This panel closes the back of a compressor's cabinet and carries on round one corner, where the space behind the fan would otherwise be open. It comes off for work on the fan.

Datum: the cabinet's rear face, its centre and the deck. The cabinet is 600 mm wide, and the roof's skirt begins 690 above the deck.

- On the service side, a door's edge lies 193 forward of the rear face. A flange there has M6 threads 170 forward, at 15 and 675 up.
- On the other side, the neighbouring panel ends 24.5 forward.
- At the foot, a sill has M6 threads at ±190, 13 up.
- The roof's underside is at 714. Its M6 screws come down at ±190, 15 forward, and need threads.

Fan pressure is taken as 100 Pa. Sound lining is glued inside. The colour shows. Yearly: 1,500.

Pressure pushes this panel out with 100 Pa × 0.6 m × 0.69 m = 41 N, shared by six screws. Steel DC01, 1 mm thick, laser cut, folded and powder coated, is enough, and the lining damps it.

One sheet makes the back and the corner. On the service side it wraps round by 191 mm, which leaves a 2 mm gap to the door and covers the threads at 170 mm. On the other side it returns by 23.5 mm, for a 1 mm seam.

The top folds in by 25 mm. It has two 8.75 mm holes for pressed-in standoffs, which reach up to the roof and give its screws their threads. They stand 24 mm up behind the roof's skirt, so for work on the fan the roof is unscrewed and lifted off first, and then this panel is drawn back.

The lower edge stays flat, because it lies against the outside of the sill and is screwed there from behind. The coating is left off under the screw heads, so that the screws earth the panel.

The part in build123d (millimetres):

```python
"""Rear panel. The end wall; its far flange wraps round the plenum."""

import math
from build123d import *

X, Y, Z = Vector(1, 0, 0), Vector(0, 1, 0), Vector(0, 0, 1)
HERE, CUT = Location(), Mode.SUBTRACT


def at(point, way=Z, x=None):
    """A place whose z axis points along way."""
    return Plane(point, x_dir=x, z_dir=way).location


def lift(height):
    return Pos(0, 0, height)


def pattern(seat, width, height):
    return [seat * Pos(u * width / 2, v * height / 2) for u in (-1, 1) for v in (-1, 1)]


def facing(way, x, spots):
    """Seats at (y, z) on a face across x."""
    return [at((x, y, z), way) for y, z in spots]


CLEAR = {3: 3.4, 4: 4.5, 5: 5.5, 6: 6.6, 8: 9, 10: 11}
STANDOFF_HOLE = 8.75
LENGTH, HEIGHT = 630, 955
WIDTH = 600
END, SIDE = LENGTH / 2, WIDTH / 2
DECK = 240
ROOF_H = 25
REAR_RETURN = 23.5
BASE_T = 2
FRAME_T = 1.5
PANEL_T = 1
EAVE = HEIGHT - ROOF_H
WALL_H = EAVE - DECK
MID_Z = DECK + WALL_H / 2
PANEL_GAP = 2
RIM = 25
FRAME_X, PARTITION_X = -283, 129  # faces toward the front
SERVICE_END = 122
SIDE_SCREW_X, SIDE_SCREW_ZS = 145, (MID_Z - 330, MID_Z + 330)
BAFFLE_X = 105
FLOOR_Z = 30
REAR_PANEL = Pos(END, 0, DECK)
OUTLET = at((233, BASE_T - SIDE, 195), -Y, X)  # on the inner face of the wall
OUTLET_SQUARE = 60
SHAFT_Y = -130
MOTOR_Z = 405
CENTRES = 277
AIREND_Z = MOTOR_Z + CENTRES
PULLEY_COVER = at((PARTITION_X + FRAME_T + PANEL_T, SHAFT_Y, AIREND_Z), X)
PULLEY_COVER_SIZE = 150
COOLER_Z = 909
CORE_END = 180
CORE_L = 440
STUB_RISE = 5
CHEEK_SCREWS = (120, 32)
COOLER = Pos(PARTITION_X + FRAME_T, CORE_END, COOLER_Z - STUB_RISE)
BOX_BACK, BOX_YS, BOX_ZS, BOX_LIP = -161, (-10, 280), (272, 816), 21
BOX_Y, BOX_Z = sum(BOX_YS) / 2, sum(BOX_ZS) / 2
BOX_W, BOX_H = BOX_YS[1] - BOX_YS[0], BOX_ZS[1] - BOX_ZS[0]
LID_STANDOFF_L = 20
BOX_LID = at((FRAME_X + FRAME_T - LID_STANDOFF_L - PANEL_T, BOX_Y, BOX_Z), -X, -Y)  # its outer face
STANDOFF_L, GEAR_PLATE_T, GEAR_PLATE_SIZE = 10, 2, (256, 460)
GEAR_PLATE = at((BOX_BACK - STANDOFF_L - GEAR_PLATE_T, BOX_Y, BOX_Z + 16), -X, -Y)  # its front face
CONSOLE_W = 304
CONTROL_Z = 881
SCREW_IN = 15  # from a fold to the screws in its flange
ROOF_SCREW_YS, FLOOR_SCREWS = (-190, 190), [(y, FLOOR_Z - SCREW_IN) for y in (-60, 60)]
CLINCHED = {  # M6 screws into clinch nuts, and the sheet between head and nut
    "side": ([at((SIDE_SCREW_X, -SIDE, z), -Y) for z in SIDE_SCREW_ZS], PANEL_T + FRAME_T),
    "rear side": ([at((SIDE_SCREW_X, SIDE, z), Y) for z in SIDE_SCREW_ZS], PANEL_T + FRAME_T),
    "frame foot": ([Pos(FRAME_X + SCREW_IN, y, DECK + FRAME_T) for y in (-260, -40, 240)], FRAME_T + BASE_T),
    "partition foot": ([Pos(PARTITION_X + SCREW_IN, y, DECK + FRAME_T) for y in (-260, 30, 260)], FRAME_T + BASE_T),
    "rear foot": (facing(X, END, [(y, DECK + 13) for y in ROOF_SCREW_YS]), PANEL_T + FRAME_T),
    "roof front": ([Pos(FRAME_X + SCREW_IN, y, HEIGHT) for y in ROOF_SCREW_YS], PANEL_T + FRAME_T),
    "roof middle": ([Pos(PARTITION_X + FRAME_T - SCREW_IN, y, HEIGHT) for y in ROOF_SCREW_YS], PANEL_T + FRAME_T),
    "floor front": (facing(-X, -END, FLOOR_SCREWS), FRAME_T + PANEL_T),
    "floor rear": (facing(X, BAFFLE_X, FLOOR_SCREWS), BASE_T + PANEL_T),
    "pulley cover": (pattern(PULLEY_COVER, PULLEY_COVER_SIZE - 24, PULLEY_COVER_SIZE - 24), PANEL_T + FRAME_T),
    "box": (pattern(at((FRAME_X, BOX_Y, BOX_Z), -X, Y), BOX_W - 60, BOX_H + BOX_LIP + 2), 2 * FRAME_T),
    "console": ([at((FRAME_X, s * (CONSOLE_W + BOX_LIP + 2) / 2, CONTROL_Z), -X) for s in (-1, 1)], 2 * FRAME_T),
}
PANEL_SCREWS = {
    **{group: seats for group, (seats, _) in CLINCHED.items()},
    "outlet": pattern(OUTLET * lift(BASE_T), OUTLET_SQUARE, OUTLET_SQUARE),
    "cooler": [COOLER * at((-FRAME_T, (k - 1.5) * CHEEK_SCREWS[0] - CORE_L / 2, CHEEK_SCREWS[1]), -X, Y) for k in range(4)],
    "gear plate": pattern(GEAR_PLATE, GEAR_PLATE_SIZE[0] - 30, GEAR_PLATE_SIZE[1] - 24),
    "box lid": pattern(BOX_LID, BOX_W - 60, BOX_H - 30),
    "roof rear": [Pos(END - SCREW_IN, y, HEIGHT) for y in ROOF_SCREW_YS],  # into standoffs on the rear panel
}


def outline(plane, *corners):
    """A polygon; a third number on a corner is its radius."""
    with BuildSketch(plane) as sketch:
        Polygon(*(corner[:2] for corner in corners), align=None)
        for corner in corners:
            if len(corner) > 2:
                fillet(sketch.vertices().sort_by_distance((*corner[:2], 0))[0], corner[2])
    return sketch.sketch


def oblong(plane, us, vs, radius=0):
    with BuildSketch(plane) as sketch:
        with Locations((sum(us) / 2, sum(vs) / 2)):
            if radius:
                RectangleRounded(us[1] - us[0], vs[1] - vs[0], radius)
            else:
                Rectangle(us[1] - us[0], vs[1] - vs[0])
    return sketch.sketch


def block(xs, ys, zs, radius=0, taper=0, mode=Mode.ADD):
    """A box from zs[0] to zs[1], with rounded upright edges."""
    extrude(oblong(Plane.XY.offset(zs[0]), xs, ys, radius), zs[1] - zs[0], taper=taper, mode=mode)


def holes(seats, d, depth=6, home=HERE):
    """A hole under each seat, in the piece that stands at home."""
    with Locations(*(home.inverse() * seat * lift(-depth) for seat in seats)):
        Cylinder(d / 2, depth, align=(Align.CENTER, Align.CENTER, Align.MIN), mode=CUT)


def edge(where, depth=0, lip=0, span=None, wing=0):
    """A sheet's edge at where: a flange of that depth (negative: folded back) over span, a lip on it (negative: outward), and wings that shut the corners."""
    return where, depth, lip, span, wing


def tray(inward, t, **edges):
    """A sheet whose outer face passes through the origin, with its four edges; flanges fold toward inward."""
    sides = dict(left=(0, 0), right=(0, 1), near=(1, 0), far=(1, 1), bottom=(2, 0), top=(2, 1))
    axes, flat = (X, Y, Z), [sorted((0, t * c)) for c in inward]
    for name, (where, depth, *_) in edges.items():
        axis, high = sides[name]
        flat[axis][high] = where + (2 * t if depth else 0) * (-1 if high else 1)
    block(*flat)
    for name, (where, depth, lip, span, wing) in edges.items():
        if not depth:
            continue
        axis, high = sides[name]
        along = next(k for k in range(3) if k != axis and not axes[k].dot(inward))
        start, end = span or flat[along]
        back, up, h = axes[axis] * (-1 if high else 1), inward * math.copysign(1, depth), abs(depth)
        plane = Plane(axes[axis] * where + axes[along] * start + inward * t * (depth < 0), x_dir=back, z_dir=back.cross(up))
        if lip > 0:
            tip = [(0, h, 2 * t), (lip, h), (lip, h - t), (t, h - t, t)]
        elif lip < 0:
            tip = [(0, h - t, t), (lip, h - t), (lip, h), (t, h, 2 * t)]
        else:
            tip = [(0, h), (t, h)]
        extrude(outline(plane, (3 * t, 0), (0, 0, 2 * t), *tip, (t, t, t), (3 * t, t)), end - start, dir=axes[along])
        if wing:
            straight = oblong(plane, (0, t), (2.5 * t, h - (2.5 * t if lip else 0)))
            extrude(Pos(axes[along] * -wing) * straight, end - start + 2 * wing, dir=axes[along])


def screw_holes(home, *groups):
    holes([seat for group in groups for seat in PANEL_SCREWS[group]], CLEAR[6], home=home)


with BuildPart() as part:
    tray(-X, PANEL_T, near=edge(-SIDE, REAR_RETURN), far=edge(SIDE, END - SERVICE_END - PANEL_GAP), bottom=edge(0), top=edge(WALL_H, RIM))
    screw_holes(REAR_PANEL, "rear side", "rear foot")
    holes(PANEL_SCREWS["roof rear"], STANDOFF_HOLE, ROOF_H + PANEL_T, REAR_PANEL)

result = part.part
```
